A lift carriage holds a turning fork well ahead of its mast, on two parallel booms 360 mm apart. Each boom is welded on top of a 50 mm square cross beam, starts flush with that beam's rear face, which is the datum, and ends at 701 mm. A 12 mm steel platform is welded between the booms from 411 to 701 mm, and the fork turns on it about an axis at 556 mm. When the fork reaches sideways, one boom takes up to 1 kN at that axis. As the fork turns, its drive belt sweeps over the booms 43 mm above the top of the cross beam, so the boom must stay lower than that. A cable clip needs an M3 screw on the inner side at 336 mm, 10 mm above mid-height. Yearly need: 600, for indoor use.

From the front of the cross beam to the fork's axis is 506 mm, so 1 kN bends the boom with 506 N m. A square tube of 40 × 40 × 3 mm has a section modulus of 4.7 cm³, which gives 108 MPa in S235. At full load the axis sags by about 2.2 mm. The tube passes 3 mm under the belt, so a taller one won't do, and its flat sides suit the welds to beam and platform. A closed section also resists the twist that comes when the fork turns to one side.

It is bought tube, sawn square to 701 mm. The only other work is the M3 thread for the cable clip, tapped through the 3 mm wall. Every boom gets it, so there is one part for both sides. The boom is powder-coated with the welded carriage.

CAD program (build123d, mm):

```python
"""Carriage boom, as it lies on the right; +x is forward.

x = 0 lies 186 ahead of the cross beam's rear face, and y = z = 0 is the middle of the tube.
"""

import math
from build123d import *

Y = Vector(0, 1, 0)
CUT = Mode.SUBTRACT


def around(middle, size):
    return (middle - size / 2, middle + size / 2)


CROSS_X = (-186, -136)
BOOM = 40
BOOM_END = 515
BOOM_CLIP_X = 150
BOOM_CLIP_Z = 10


def along(point, way, across=None):
    """The place whose z axis points that way."""
    return Location(Plane(origin=point, z_dir=way, x_dir=across))


def outline(points):
    """A face through corners (u, v) or (u, v, radius); "arc" before a point makes it the middle of an arc."""
    spots, legs = [p if p == "arc" else Vector(*p[:2]) for p in points], []
    for k, point in enumerate(points):
        if point == "arc":
            continue
        if points[k - 1] == "arc":
            legs.append(("via", spots[k]))
        elif len(point) > 2 and point[2]:
            back, on = (spots[k - 1] - spots[k]).normalized(), (spots[(k + 1) % len(spots)] - spots[k]).normalized()
            half = math.acos(back.dot(on)) / 2
            run, rise = point[2] / math.tan(half), point[2] / math.sin(half) - point[2]
            legs += [("to", spots[k] + back * run), ("via", spots[k] + (back + on).normalized() * rise), ("to", spots[k] + on * run)]
        else:
            legs.append(("to", spots[k]))
    edges, here, via = [], legs[0][1], None
    for kind, spot in legs[1:] + legs[:1]:
        if kind == "via":
            via = spot
        elif (spot - here).length > 1e-6:
            edges.append(Edge.make_three_point_arc(here, via, spot) if via is not None else Edge.make_line(here, spot))
            here, via = spot, None
    return Face(Wire(edges))


def oblong(u, v, r=0):
    return outline([(u[0], v[0], r), (u[1], v[0], r), (u[1], v[1], r), (u[0], v[1], r)])


def on_plane(plane, sketch, span, mode=Mode.ADD):
    extrude(plane.offset(span[0]) * sketch, amount=span[1] - span[0], dir=plane.z_dir, mode=mode)


def along_x(sketch, span, mode=Mode.ADD):
    """Extrudes a sketch in (y, z)."""
    on_plane(Plane.YZ, sketch, span, mode)


def bosses(points, way, d, length, mode=Mode.ADD):
    with Locations(*[along(p, way) for p in points]):
        Cylinder(d / 2, length, align=(Align.CENTER, Align.CENTER, Align.MIN), mode=mode)


def holes(points, way, d, depth):
    bosses(points, way, d, depth, CUT)


def box_section(w, h, wall):
    return oblong(around(0, w), around(0, h), 2 * wall) - oblong(around(0, w - 2 * wall), around(0, h - 2 * wall), wall)


with BuildPart() as boom:
    along_x(box_section(BOOM, BOOM, 3), (CROSS_X[0], BOOM_END))
    holes([(BOOM_CLIP_X, BOOM / 2, BOOM_CLIP_Z)], -Y, 3, 4)

result = boom.part
```
